Each drive wheel of a robot vacuum hangs on a hardened 5.96 mm axle that turns at up to 116 rpm in two of these bearings, with no service for 1,000 hours in a dusty room. From the thrust face inward, the housing's ABS boss offers a recess 11.3 mm wide and 1 mm deep, and the lid's a flat face 1 mm back; both then have a 9.05 mm seat for another 4.1 mm, with six crush ribs that stand in to 8.91 mm; a rotating shoulder of 8.5 to 9.4 mm runs against the thrust face. The worst radial load is 108 N in a knock with the motor stalled, about 31 N is normal, and the yearly need is 800,000.

Nobody will oil this bearing, so it must carry its own supply. Sintered bronze does, and pressing powder suits a small flanged ring at 800,000 a year. The oil is a synthetic PAO type, because the boss is ABS and some oils crack it.

The bush is 9 mm outside and 5 mm long, with a 6 mm bore sized after sintering. The bore's bearing length is 4.7 mm. In a knock the pressure is 108 / (6 × 4.7) = 3.8 MPa. In normal running it is 1.1 MPa at 0.036 m/s, a light duty for this material.

The flange is 11 mm across and 1 mm thick. It stops the bush in its seat and serves as the thrust face, so no separate washer is needed. A 0.3 mm chamfer on the outside leads the bush past the crush ribs, and another in the bore leads the axle in.

The model, in FreeCAD:

```python
"""Bush. A flanged bush, flange down, filled with a synthetic (PAO) oil that ABS bears."""

import FreeCAD as App
import Part
from FreeCAD import Vector

AXLE = Vector(0, 0, 0)
LEAD_IN = 0.3
AXLE_D = 6
BUSH_D, BUSH_LENGTH, BUSH_FLANGE_D, BUSH_FLANGE = 9, 5, 11, 1  # the flange is shut in behind the rotating shoulder


def bore(shape, spots, d, mouth, floor, lead_in=0):
    """Straight holes from the height mouth to the height floor, with a chamfer at the mouth."""
    way = Vector(0, 0, 1 if floor > mouth else -1)
    for spot in spots:
        start = spot + Vector(0, 0, mouth)
        shape = shape.cut(Part.makeCylinder(d / 2, abs(floor - mouth), start, way))
        if lead_in:
            shape = shape.cut(Part.makeCone(d / 2 + lead_in, d / 2, lead_in, start, way))
    return shape


bush = Part.makeCylinder(BUSH_D / 2, BUSH_LENGTH)
top_edges = [e for e in bush.Edges if abs(e.CenterOfMass.z - BUSH_LENGTH) < 1e-4]
bush = bush.makeChamfer(LEAD_IN, top_edges)
bush = bush.fuse(Part.makeCylinder(BUSH_FLANGE_D / 2, BUSH_FLANGE)).removeSplitter()
bush = bore(bush, [AXLE], AXLE_D, 0, BUSH_LENGTH, LEAD_IN)

result = bush
Part.show(result)
```
